This body turns on a robot's first axis (J1) and carries the second (J2). Datum: J1 and the base's mounting face; forward, up, right.

- J1 reducer: 190 mm flange, 160 pilot, sixteen M8 on 175, seat facing down at height 233. Its motor: 95 pilot, four M8 on 130, facing up at 278.
- J2 lies 170 forward and 390 up. The same reducer seats facing right at 58, and the same motor facing left at 13. Grease fills the space between each pair.
- J2 peaks at 1,030 Nm.
- A stop pin with a 28 mm shank hangs at 170 forward, 14 right, height 212, and takes 20 kN sideways.
- Two buffers on M8 studs catch the lower arm, 140 right: at 63 forward, 240 up, and at 31 forward, 273 up. They face 17° and 83° up from forward.
- Seven cables rise about 115 behind J1. Four leave upward and three to the right.
- Under this body, at height 204, a cable guide hangs on five M4, 115 from J1, and two cable clamps on two M4 each, 113 from J1 and 26° to either side of the rear.
- An M12 eye bolt, 106 forward, 497 up and 81 right, lifts the folded arm.
- The shop's boring head stops short of 100 mm. 300 a year.

Two drives at right angles, a cable box and several stops in one stiff body call for a cored casting. At 300 a year that means sand. I choose ductile iron: its weight stays close to J1, where it costs little torque, and it is more than twice as stiff as aluminium.

It is cast on its side, so J2's bores lie along the draw. A disc of 130 mm radius surrounds the J1 reducer. From it a neck rises to the shoulder drum, pocketed from both sides down to a 16 mm web.

Each motor stands on a 20 mm wall, thick enough to keep its M8 threads blind to the grease. The 160 mm pilots are too large for the boring head, so an end mill finishes them 0.03 mm over size, and a reamed hole beside each takes a pin that clocks the case. At J2's peak, each of the sixteen screws carries 1,030 / 0.0875 / 16 = 736 N by friction.

A front lug holds the stop pin, two cast lugs back the buffers, and the cables enter a box at the rear by a slot in its floor.

The model, in FreeCAD:

```python
"""Turret. From the brief's datum, X runs forward, Y up and Z to the right.

So up() and down() make faces that look right and left, and over() and under() make those that look up and down."""

import math
import FreeCAD as App
import Part
from FreeCAD import Vector


def plane(origin, x_dir, z_dir):
    x, z = Vector(*x_dir), Vector(*z_dir)
    return App.Placement(Vector(*origin), App.Rotation(x, z.cross(x), z, "ZXY"))


def up(z, x=0, y=0):
    return plane((x, y, z), (1, 0, 0), (0, 0, 1))


def down(z, x=0, y=0):
    return plane((x, y, z), (1, 0, 0), (0, 0, -1))


def astern(x, y=0, z=0):
    return plane((x, y, z), (0, 1, 0), (-1, 0, 0))


def over(y, x=0, z=0):
    return plane((x, y, z), (1, 0, 0), (0, 1, 0))


def under(y, x=0, z=0):
    return plane((x, y, z), (1, 0, 0), (0, -1, 0))


def shifted(face, x=0, y=0, z=0):
    """A face moved along its own axes."""
    return face * App.Placement(Vector(x, y, z), App.Rotation())


def polar(radius, angle):
    return radius * math.cos(math.radians(angle)), radius * math.sin(math.radians(angle))


def ring(circle, count, start=0):
    return [polar(circle / 2, start + 360 * k / count) for k in range(count)]


def grid(u, v):
    return [(-u, -v), (u, -v), (u, v), (-u, v)]


def tan(angle):
    return math.tan(math.radians(angle))


CENTRE = [(0, 0)]
PITCH = {4: 0.7, 5: 0.8, 8: 1.25, 12: 1.75}
TAP_DRILL = {4: 3.3, 5: 4.2, 8: 6.8, 12: 10.2}
RUN_OUT = 3  # pitches drilled beyond a blind thread
STOCK = 2.5  # machining stock on the castings
DRAFT = 1.5
LEAD = 0.8  # lead-in chamfer of bores
GROOVE = (2.7, 1.55)  # grooves of the O-rings: 22% squeeze, 75% fill
CASE_MILLED = 0.03  # oversize of the pilots for the reducers' cases, where their maker asks H7: too large for the boring head, they are finished with an end mill
DIAMOND_PINS = {6: (8, 12)}  # by the head's diameter: the shank's, and the length of each; the piece that the head locates covers the shank and keeps it in
DIAMOND_SUNK = 0.2


def facing(x, y, z, angle):
    """A face square to the XY plane that looks along an angle in that plane."""
    return plane((x, y, z), (0, 0, 1), (*polar(1, angle), 0))


J2_OUT, J2_UP = 170, 390


class LARGE_MOTOR:  # 1.5 kW
    frame, pilot, circle, screw, flange = 110, 95, 130, 8, 12


class LARGE_REDUCER:  # size 40E
    flange, pilot, circle, screw, pilot_l = 190, 160, 175, 8, 22
    length, motor_gap, dowel = 54, 45, 6


CASE_SCREWS = 16
MOTOR_WALL, MOTOR_SCREW_L = 20, 20  # the wall between motor and grease room keeps the motor's threads blind
CONDUIT_BORE = 29
FITTING_FLANGE = (22, 34)
FITTING_SPOTS = ring(52, 2, 90)
LOOP_SCREWS = [(-5, 0), (5, 0)]
BUFFER_STUD = 23
BUFFER_LUG = (36, 40)

BASE_TOP = 183
BASE_SEAT_DEPTH = 4
STOP_R = 170
STOP_SIDE = 14
LOOP_R = 115
LOOP_CLAMP_AT = (113, 26)
J1_MARK_SIDE = 30
J1_SEAT = BASE_TOP - BASE_SEAT_DEPTH + LARGE_REDUCER.length
J1_MOTOR = J1_SEAT + LARGE_REDUCER.motor_gap
DISC_R, DISC_LOW, DISC_HIGH, DECK_R, PAD_R, J1_PAD_FRONT = 130, 204, 214, 104, 78, 58
J2_SEAT, SHOULDER_END = 58, 106
J2_MOTOR = J2_SEAT - LARGE_REDUCER.motor_gap
SHOULDER_R, SHOULDER_WALL, SHOULDER_MOUTH, SHOULDER_SLANT = 107, 7, -52, 6
SHOULDER_SCOOP = [(20, -64), (74, -41)]  # above the axis the rim sweeps in from the neck's side, and runs level over the top
NECK = [(62, 255), (118, 206), (146, 206), (168, 262), (214, 305), (170, 390), (62, 390)]
NECK_SIDES, NECK_WEB = (-70, 84), (4, 20)
NECK_POCKET = [(106, 230), (138, 226), (154, 268), (120, 280), (75, 324), (75, 285), (101, 275)]
LUG = [(125, 210), (192, 210), (192, 230), (125, 236)]
LUG_SIDES = (-26, 54)
RIB, RIB_SIDES = [(88, 440), (88, 500), (186, 500), (200, 470), (170, 440)], (66, 96)
RIB_TOP, EYE_X = 497, 106
JUNCTION = [(-82, 212), (-82, 325), (-165, 325), (-165, 258), (-134, 212)]  # cable box at the rear
JUNCTION_X = -123.5
JUNCTION_HALF = (41.5, 64)
JUNCTION_TOP = 322
JUNCTION_FLOOR = 266
SLOT_X, SLOT_HALF = -114, (11, 33)
JUNCTION_OUTLET = up(JUNCTION_HALF[1] + 2, JUNCTION_X, 292)  # the conduit leaves below the sweep of the lower arm
JUNCTION_SPOTS = grid(35.5, 58)
STOP_PIN_FACE = under(LUG[0][1] + 2, STOP_R, STOP_SIDE)
STOP_SLEEVE = 30
STOP_PIN_D = 28
SHOULDER_LUG = (70, 140, 160)  # foot, buffers and top of the lug that the lower arm's edges meet, forward and back
SHOULDER_BUFFERS = [((63, 240), 17), ((31, 273), 83)]
HIGH_CLAMPS = [App.Placement(Vector(), App.Rotation(Vector(0, 1, 0), -side * LOOP_CLAMP_AT[1]))
               * plane((-LOOP_CLAMP_AT[0], DISC_LOW, 0), (0, 0, 1), (0, -1, 0)) for side in (1, -1)]
J2_MARK_ANGLE = 165


def outline(points, radius=0, inset=0, z=0):
    """A closed wire round a polygon with rounded corners, all its sides moved in by inset."""
    points = [Vector(x, y, z) for x, y in points]
    following = points[1:] + points[:1]
    area = sum(p.x * q.y - q.x * p.y for p, q in zip(points, following))
    inward = Vector(0, 0, 1 if area > 0 else -1)
    corners = []
    for before, p, after in zip(points[-1:] + points[:-1], points, following):
        a = inward.cross((p - before).normalize())
        b = inward.cross((after - p).normalize())
        diagonal = (a + b) * (1 / (1 + a.dot(b)))
        if radius:
            r = radius if a.cross(b).dot(inward) > 0 else -radius
            centre = p + diagonal * r
            corners.append([centre + n * (inset - r) for n in (a, (a + b).normalize(), b)])
        else:
            corners.append([p + diagonal * inset])
    edges = []
    for corner, after in zip(corners, corners[1:] + corners[:1]):
        if radius:
            edges.append(Part.Arc(*corner).toShape())
        edges.append(Part.LineSegment(corner[-1], after[0]).toShape())
    return Part.Wire(edges)


def spin(profile, at):
    """Revolves a profile of (radius, height) points about the normal of at."""
    points = [Vector(r, 0, z) for r, z in profile]
    face = Part.Face(Part.makePolygon(points + points[:1]))
    return face.revolve(Vector(0, 0, 0), Vector(0, 0, 1), 360).transformed(at.toMatrix())


def drafted(points, radius, low, high, draft=DRAFT):
    """A prism from low to high that narrows both ways from the XY plane, which is the parting."""
    return Part.makeLoft([outline(points, radius, abs(z) * tan(draft), z) for z in sorted({low, 0, high})], True, True)


def softened(points, corner, low, high, radius):
    """A drafted prism with the edges of both end faces rounded."""
    prism = drafted(points, corner, low, high)
    ends = [e for e in prism.Edges if min(abs(e.CenterOfMass.z - low), abs(e.CenterOfMass.z - high)) < 0.01]
    return prism.makeFillet(radius, ends)


def bore(face, d, depth, lead=0):
    """A machined bore below its face, with a lead-in chamfer."""
    r = d / 2
    mouth = [(r, -lead), (r + lead, 0)] if lead else [(r, 0)]
    return spin([(0, -depth), (r, -depth), *mouth, (0, 0)], face)


def drill(face, spots, d, depth, kind):
    above = 6 if kind == "sink" else 0.5
    past = 1 if kind.endswith("through") else 0
    r, end = d / 2, -depth - past
    if kind == "tap":
        tip, deep = TAP_DRILL[d] / 2, end - RUN_OUT * PITCH[d]
        bottom = [(0, deep), (tip, deep), (tip, end)]
    elif kind == "ream":
        bottom = [(0, end - 1), (r - 0.1, end - 1), (r - 0.1, end)]
    else:
        bottom = [(0, end)]
    profile = [*bottom, (r, end), (r, above), (0, above)]
    return Part.makeCompound([spin(profile, shifted(face, u, v)) for u, v in spots])


def zero_mark(face):
    """One of the two reamed holes, one each side of a joint, that line up where its axis reads zero."""
    return drill(face, CENTRE, 3, 4, "ream")


def drive_features(reducer, motor, seat, flange, recess):
    """Bores and threads that take a cycloidal reducer on the face seat and its motor on the face flange."""
    shank, length = DIAMOND_PINS[reducer.dowel]
    case_spots = ring(reducer.circle, CASE_SCREWS, 180 / CASE_SCREWS)
    dowel_spots = ring(reducer.circle + 2, 2, 360 / CASE_SCREWS)
    return [bore(shifted(seat, z=recess), reducer.flange + 4, recess),
            bore(seat, reducer.pilot + CASE_MILLED, reducer.pilot_l + 1, LEAD),
            drill(seat, case_spots, reducer.screw, 2.25 * reducer.screw, "tap"),
            drill(seat, dowel_spots[:1], shank, length + DIAMOND_SUNK, "ream"),  # the pilot centres the case, and a diamond pin clocks it
            bore(flange, motor.pilot, MOTOR_WALL + 1),
            bore(flange, motor.pilot + 2 * GROOVE[0], GROOVE[1]),
            drill(flange, ring(motor.circle, 4, 45), motor.screw, MOTOR_SCREW_L - motor.flange + 2, "tap"),
            drill(flange, ring(motor.frame + 22, 2, 90), 8, MOTOR_WALL, "tap through")]


def buffer_lug(at, angle, heights):
    """A cast lug behind a buffer's face, drafted from its foot to its top."""
    (depth, width), (foot, middle, top) = BUFFER_LUG, heights
    area = [(u - depth / 2, v) for u, v in grid(depth / 2, width / 2)]
    lug = Part.makeLoft([outline(area, 4, z * tan(DRAFT), z) for z in (foot - middle, top - middle)], True, True)
    return lug.transformed(plane((*at, middle), (*polar(1, angle), 0), (0, 0, 1)).toMatrix())


def skim(face, width, length=0, depth=8):
    """The stock above a face, over a circle or a rectangle."""
    if length:
        stock = Part.makeBox(width, length, depth, Vector(-width / 2, -length / 2, 0))
    else:
        stock = Part.makeCylinder(width / 2, depth)
    return stock.transformed(face.toMatrix())


def drum_profile(radius, low, high):
    return [(0, low), (radius + tan(DRAFT) * low, low), (radius, 0), (radius - tan(DRAFT) * high, high), (0, high)]


def shoulder_outside():
    drum = spin(drum_profile(SHOULDER_R, SHOULDER_MOUTH - 15, SHOULDER_END), up(0, J2_OUT, J2_UP))
    shoulder = drum.fuse(softened(NECK, 10, *NECK_SIDES, 6)).removeSplitter()
    # The slanted rim of the motor drum stands further out at the rear
    mouth = App.Placement(Vector(J2_OUT, J2_UP, SHOULDER_MOUTH), App.Rotation(Vector(0, 0, 1), Vector(-tan(SHOULDER_SLANT), 0, 1)))
    shoulder = shoulder.cut(Part.makeBox(600, 600, 100, Vector(-300, -300, -100)).transformed(mouth.toMatrix()))
    reach = SHOULDER_R + 5
    (start, _), (_, level) = SHOULDER_SCOOP
    top, clear = reach, NECK_SIDES[0] - 5
    first, last, *rest = [Vector(J2_OUT - reach, J2_UP + u, v)
                          for u, v in (*SHOULDER_SCOOP, (top, level), (top, clear), (start, clear))]
    sweep = Part.BSplineCurve()
    sweep.interpolate(Points=[first, last], InitialTangent=Vector(0, 1, 0), FinalTangent=Vector(0, 1, 0))
    rim = Part.Wire([sweep.toShape(), *Part.makePolygon([last, *rest, first]).Edges])
    return shoulder.cut(Part.Face(rim).extrude(Vector(2 * reach, 0, 0)))


def turret_outside():
    low, high = DISC_LOW - 5.5, J1_MOTOR + STOCK + 2
    disc = spin([(0, low - 1), (DISC_R, low - 1), (DISC_R, DISC_HIGH), (DISC_R - 4, DISC_HIGH + 5), (DECK_R + 6, DISC_HIGH + 14), (DECK_R, DISC_HIGH + 24),
                 (DECK_R, J1_MOTOR - 12), (DECK_R - 6, J1_MOTOR - 6), (PAD_R + 3, J1_MOTOR - 3), (PAD_R - 1, high + 1), (0, high + 1)], over(0))
    disc = disc.common(drafted([(-DISC_R - 9, low), (DISC_R + 9, low), (DISC_R + 9, high), (-DISC_R - 9, high)], 0, -DISC_R - 1, DISC_R + 1))
    rib = drafted(RIB, 4, 0, RIB_SIDES[1] - RIB_SIDES[0]).transformed(up(RIB_SIDES[0]).toMatrix())
    fitting = drafted(grid(FITTING_FLANGE[1] + 1.5, FITTING_FLANGE[0] + 1.5), 10, 0, 4 + STOCK, 3)
    casting = disc
    for piece in [shoulder_outside(),
                  softened(LUG, 5, *LUG_SIDES, 3),
                  softened(JUNCTION, 5, -JUNCTION_HALF[1], JUNCTION_HALF[1], 2.5),
                  rib,
                  fitting.transformed(shifted(JUNCTION_OUTLET, z=-4).toMatrix()),
                  *[buffer_lug(at, angle, SHOULDER_LUG) for at, angle in SHOULDER_BUFFERS]]:
        casting = casting.fuse(piece)
    return casting.removeSplitter()


def turret_rooms():
    r, m = LARGE_REDUCER, LARGE_MOTOR
    recess, pilot, hole = r.flange / 2 + 2 - STOCK, r.pilot / 2 - STOCK, m.pilot / 2 - STOCK
    first = spin([(0, DISC_LOW - 48), (recess, DISC_LOW - 40), (recess, J1_SEAT - STOCK), (pilot, J1_SEAT - STOCK), (pilot, J1_MOTOR - MOTOR_WALL), (hole, J1_MOTOR - MOTOR_WALL),
                  (hole, J1_MOTOR + 35), (0, J1_MOTOR + 40)], over(0))
    cup = SHOULDER_R - SHOULDER_WALL
    second = spin([(0, -105), (cup - 1.5, -105), (cup, -40), (cup - 2, J2_MOTOR - 3), (cup - 7, J2_MOTOR + 3), (PAD_R + 4, J2_MOTOR + 3), (PAD_R, J2_MOTOR - STOCK), (hole, J2_MOTOR - STOCK),
                   (hole, J2_MOTOR + MOTOR_WALL), (pilot, J2_MOTOR + MOTOR_WALL), (pilot, J2_SEAT + STOCK), (recess, J2_SEAT + STOCK), (recess, SHOULDER_END), (recess - 1.5, SHOULDER_END + 40), (0, SHOULDER_END + 40)],
                  up(0, J2_OUT, J2_UP))
    half, wide = JUNCTION_HALF[0] - 12, JUNCTION_HALF[1] - 12
    cables = drafted([(JUNCTION_X - half, JUNCTION_FLOOR), (JUNCTION_X + half, JUNCTION_FLOOR), (JUNCTION_X + half, JUNCTION_TOP + 35), (JUNCTION_X - half, JUNCTION_TOP + 35)], 6, -wide, wide)
    slot = [(SLOT_X - SLOT_HALF[0], DISC_LOW - 30), (SLOT_X + SLOT_HALF[0], DISC_LOW - 30), (SLOT_X + SLOT_HALF[0], JUNCTION_FLOOR + 10), (SLOT_X - SLOT_HALF[0], JUNCTION_FLOOR + 10)]
    cables = cables.fuse(drafted(slot, 0, -SLOT_HALF[1], SLOT_HALF[1]))
    cables = cables.cut(spin([(DISC_R - 4.5, DISC_LOW - 40), (DISC_R + 9, DISC_LOW - 40), (DISC_R + 9, DISC_HIGH + 18), (DISC_R - 4.5, DISC_HIGH + 4)], over(0)))
    pockets = [drafted(NECK_POCKET, 6, low, high, 1).transformed(up(z).toMatrix()) for z, low, high in zip(NECK_WEB, (-90, 0), (0, 90))]
    return [first, second, cables, *pockets]


junction_face = over(JUNCTION_TOP, JUNCTION_X)
rib_middle = sum(RIB_SIDES) / 2

skims = [
    skim(under(DISC_LOW), 2 * DISC_R + 10),
    skim(over(J1_MOTOR, (J1_PAD_FRONT - PAD_R - 2) / 2), J1_PAD_FRONT + PAD_R + 2, 2 * PAD_R + 4),
    skim(down(J2_MOTOR, J2_OUT, J2_UP), 2 * PAD_R + 6),
    skim(junction_face, 2 * JUNCTION_HALF[0] + 4, 2 * JUNCTION_HALF[1] + 4),
    skim(over(RIB_TOP, J2_OUT - 30, rib_middle), 130, 34),
    skim(JUNCTION_OUTLET, 2 * FITTING_FLANGE[1] + 4, 2 * FITTING_FLANGE[0] + 4),
]

mark_x, mark_y = polar(SHOULDER_R - 2.5, J2_MARK_ANGLE)
features = [
    *drive_features(LARGE_REDUCER, LARGE_MOTOR, under(J1_SEAT), over(J1_MOTOR), J1_SEAT - DISC_LOW + 1),
    *drive_features(LARGE_REDUCER, LARGE_MOTOR, up(J2_SEAT, J2_OUT, J2_UP), down(J2_MOTOR, J2_OUT, J2_UP), SHOULDER_END - J2_SEAT + 1),
    # Lifting eye
    drill(over(RIB_TOP, EYE_X, rib_middle), CENTRE, 12, 23, "tap"),
    # Stop pin
    drill(shifted(STOP_PIN_FACE, z=2), CENTRE, STOP_SLEEVE + 2, 2, "sink"),
    bore(STOP_PIN_FACE, STOP_PIN_D, 17, 0.5),
    drill(up(LUG_SIDES[1], STOP_R, LUG[0][1] + 10), CENTRE, 8, LUG_SIDES[1] - STOP_SIDE - STOP_PIN_D / 2, "tap through"),
    # Junction box
    drill(junction_face, JUNCTION_SPOTS, 5, 12, "tap"),
    drill(JUNCTION_OUTLET, CENTRE, CONDUIT_BORE, 16, "bore through"),
    drill(JUNCTION_OUTLET, [(v, u) for u, v in FITTING_SPOTS], 5, 16, "tap through"),
    # Shoulder buffers
    *[drill(facing(*at, SHOULDER_LUG[1], angle), CENTRE, 8, BUFFER_STUD + 2, "tap") for at, angle in SHOULDER_BUFFERS],
    # Cable loop
    *[drill(face, LOOP_SCREWS, 4, 10, "tap") for face in HIGH_CLAMPS],
    drill(under(DISC_LOW), [polar(LOOP_R, angle) for angle in (0, 65, -65, 130, -130)], 4, 10, "tap"),
    # Zero marks
    zero_mark(shifted(astern(JUNCTION[2][0], JUNCTION[3][1] + 10, J1_MARK_SIDE), z=-tan(DRAFT) * J1_MARK_SIDE)),
    zero_mark(facing(J2_OUT + mark_x, J2_UP + mark_y, SHOULDER_END - 6, J2_MARK_ANGLE)),
]

turret = turret_outside()
for tool in [*turret_rooms(), *skims, *features]:
    turret = turret.cut(tool)

result = turret.removeSplitter()
Part.show(result)
```
